- Holds a washable air filter against the front of a cabinet door, and is the visible border round it.
- The filter is 683 x 407 mm and 7 thick. Its wire mesh fills 640 x 364 in the middle, and its rim has a 5 mm hole at each corner.
- Datum: the filter's centre. The door has M4 threads at the corners of a 668 x 392 rectangle, in line with the filter's holes.
- The next filter's centre is 447 mm above.
- Cooling air passes through, so as little of the mesh as possible may be covered.
- The filter comes out for washing every three months, from the front.
- Indoors; hands touch the edges. Eight per product, 800 a year.

A shallow pan holds the filter and hides its edges in one piece. It is laser cut from 1 mm DC01 sheet, folded on all four sides and powder coated, so it needs no press tool.

The folds make it 8 mm deep. Behind the 1 mm face that leaves 7 mm, the filter's thickness, so the frame's edges meet the door as the filter is held. Outside it measures 688 x 412, which gives the filter 1.5 mm of play on each side and leaves 35 mm to the next frame.

The window is 636 x 360. It laps the mesh by only 2 mm all round, enough to hide the rim's inner edge.

Four 5 mm holes take M4 screws from the front, through the filter into the door. They sit 10 mm in from the outer edges, so the screw heads clear both the folds and the window.

CAD program (CadQuery, mm):

```python
"""Wide grille frame."""

import cadquery as cq

COVER_HOLE = 5
MESH_B = 636
MESH_H = 360
GRILLE_BORDER, GRILLE_DEPTH, GRILLE_T, GRILLE_SCREW = 26, 8, 1, 16


def bent(w, t, depth, length, plane):
    """A channel of width w, open toward -z, with bends of inside radius t."""
    return (
        cq.Workplane(plane)
        .moveTo(-w / 2, -depth)
        .vLineTo(-2 * t)
        .tangentArcPoint((2 * t, 2 * t))
        .hLineTo(w / 2 - 2 * t)
        .tangentArcPoint((2 * t, -2 * t))
        .vLineTo(-depth)
        .hLine(-t)
        .vLineTo(-2 * t)
        .tangentArcPoint((-t, t))
        .hLineTo(-w / 2 + 2 * t)
        .tangentArcPoint((-t, -t))
        .vLineTo(-depth)
        .close()
        .extrude(length / 2, both=True)
    )


def tray(w, h, t, depth):
    """A sheet with its face on z = 0 and edges folded toward -z, at a radius of t."""
    return bent(h, t, depth, w - 4 * t, "YZ").union(bent(w, t, depth, h - 4 * t, "XZ"))


width = MESH_B

window = (
    cq.Workplane("XY")
    .rect(width, MESH_H)
    .extrude(-GRILLE_T)
    .edges("|Z")
    .fillet(3)
)

result = (
    tray(width + 2 * GRILLE_BORDER, MESH_H + 2 * GRILLE_BORDER, GRILLE_T, GRILLE_DEPTH)
    .cut(window)
    .faces(">Z")
    .workplane(origin=(0, 0, 0))
    .rect(width + 2 * GRILLE_SCREW, MESH_H + 2 * GRILLE_SCREW, forConstruction=True)
    .vertices()
    .hole(COVER_HOLE)
)
```
